A launcher tube hangs under a drone's crossbeam, held in a ring between two posts. This is one front post. Datum: the beam's underside, on the post's axis.

- An M4 screw comes down through the beam and reaches 8 mm below it.
- The ring's pivot is an M4 screw running across the aircraft, 51.5 mm below the datum. Its thread is in the ring.
- The ring's flat side touches the post 4 mm from the post's axis. The pivot screw is 16 mm long and needs 8 mm in the ring.
- Hard landings put 35 N on the post in any direction.
- The post must fit either side of the ring.
- No more than 10 mm below the pivot, to clear the ring's clamp.
- Outdoors; 200 a year.

One thread and one cross hole are all that this post needs, so I saw it from flat 6061 bar and drill it in a jig. The ring touches 4 mm from the axis and the 16 mm screw needs half its length in the ring, which makes the bar 8 mm thick. Along the flight direction it is 12 mm.

The M4 thread in the top is 10 mm deep, 2 mm more than the screw reaches. Its drill point stops well above the 4.5 mm pivot hole. Below the pivot's centre 7 mm of metal remains, for a length of 58.5 mm.

The worst push is across the thin side: 35 N × 51.5 mm over the 4 mm to the post's edge pulls the top screw with 450 N, still little for an M4. The post is symmetrical, so it fits on either side of the ring.

The model, in OpenSCAD:

```openscad
// Front post.

$fn = 96;

PITCH = 0.7;  // ISO metric thread, M4
CLEAR = 4.5;  // clearance hole, M4
BEAM_Z = 433;
BEAM_Y = 139;
LAUNCHER_MOUTH = [-475, 414.5];
LAUNCHER_UP = 9;
SADDLE_PIVOT = 20;
POST = [8, 12];
POST_BELOW = 7;
eps = 0.01;

// A blind thread, with the tap drill three pitches deeper.
module tapped(m, pitch, deep) {
    core = m - pitch;
    end = deep + 3 * pitch;
    tip = core / 2 / tan(59);
    rotate_extrude()
        polygon([
            [0, eps], [0, -end - tip], [core / 2, -end],
            [core / 2, -deep], [m / 2, -deep], [m / 2, eps]
        ]);
}

SADDLE_S = (-BEAM_Y - LAUNCHER_MOUTH[0] - SADDLE_PIVOT * sin(LAUNCHER_UP)) / cos(LAUNCHER_UP);
PIVOT_Z = LAUNCHER_MOUTH[1] - SADDLE_S * sin(LAUNCHER_UP) + SADDLE_PIVOT * cos(LAUNCHER_UP);

module post(pivot_z) {
    drop = BEAM_Z - pivot_z;
    difference() {
        translate([-POST[0] / 2, -POST[1] / 2, -drop - POST_BELOW])
            cube([POST[0], POST[1], drop + POST_BELOW]);
        tapped(4, PITCH, 10);
        translate([-POST[0], 0, -drop])
            rotate([0, 90, 0])
                cylinder(d = CLEAR, h = 2 * POST[0]);
    }
}

post(PIVOT_Z);
```
